- Holds the top of one landing leg in a drone's frame.
- Stands between two plates whose inner faces are 32 mm apart. Datum: mid height, on the leg's axis.
- Each plate has four M3 clearance holes, 17 mm either way across the aircraft and 12 mm fore and aft.
- Leg: 25 mm round tube, leaning outward 13.5° as it goes down. It ends just under the upper plate and is cross-drilled 4.1 mm, fore and aft, at the datum. It must not turn.
- Room fore and aft: 45 mm between the rotor guards at 21 mm outboard of the datum, and more further in. In line with the leg's cross hole, the front guard's wall stands 34 mm ahead of the datum; the rear guard is open at that height.
- Load: a hard landing pushes the foot up with 350 N, 95 mm outboard of the datum.
- The leg should come off for repair.
- 40 a year, used indoors.

A landing puts 350 N x 95 mm = 33 N m into this joint. The block fills the whole 32 mm between the plates, and the leg about 27 mm of that: edge pressure is about 6 x 33,000 / (25 x 27²) = 11 MPa. The block's height splits the moment into roughly 1,030 N at each plate, or 260 N a screw.

I mill it from 6061-T6, 42 x 32 mm in plan. The tilted bore shifts 3.8 mm sideways at each face, and 42 mm still leaves about 4 mm of wall beyond it. Fore and aft, 32 mm leaves 3.4 mm.

The bore is 25.1 mm, a slip fit. A 4.1 mm cross hole takes an M4 bolt through block and leg, which stops the leg turning and lets it be taken out. On both legs the bolt must go in from the rear: ahead of the block there are only 18 mm to the guard's wall, too little to draw out a 40 mm bolt. Each face has four M3 threads, 8 mm deep. All holes but the leg's bore are square to the block, so only that one needs an angle plate.

CAD program (CadQuery, mm):

```python
"""Leg socket."""

import cadquery as cq

M4_CLOSE = 4.1
TUBE_D = 25
CLAMP_H = 16
SPLAY = 13.5
LEG_BORE = TUBE_D + 0.1  # a slip fit on precision-drawn tube
BLOCK_L, BLOCK_W, BLOCK_R, BLOCK_BOLT, BLOCK_THREAD = 42, 32, 3, (17, 12), 8
BLOCK_HOLES = [(a * BLOCK_BOLT[0], b * BLOCK_BOLT[1]) for a in (-1, 1) for b in (-1, 1)]


def make_leg_socket():
    """Stands between the centre plates; x points outward."""
    leg = (
        cq.Workplane("XY")
        .circle(LEG_BORE / 2)
        .extrude(2 * CLAMP_H, both=True)
        .rotate((0, 0, 0), (0, 1, 0), -SPLAY)
    )
    cross_bolt = cq.Workplane("XZ").circle(M4_CLOSE / 2).extrude(BLOCK_W / 2, both=True)
    block = (
        cq.Workplane("XY")
        .box(BLOCK_L, BLOCK_W, 2 * CLAMP_H)
        .edges("|Z")
        .fillet(BLOCK_R)
        .cut(leg)
        .cut(cross_bolt)
    )
    for face in (">Z", "<Z"):
        block = (
            block.faces(face)
            .workplane(origin=(0, 0, 0))
            .pushPoints(BLOCK_HOLES)
            .hole(2 * 1.5, BLOCK_THREAD)
            .faces(face)
            .workplane(origin=(0, 0, 0))
            .pushPoints(BLOCK_HOLES)
            .hole(2 * 1.25, BLOCK_THREAD + 2.5)
        )
    return block


result = make_leg_socket()
```
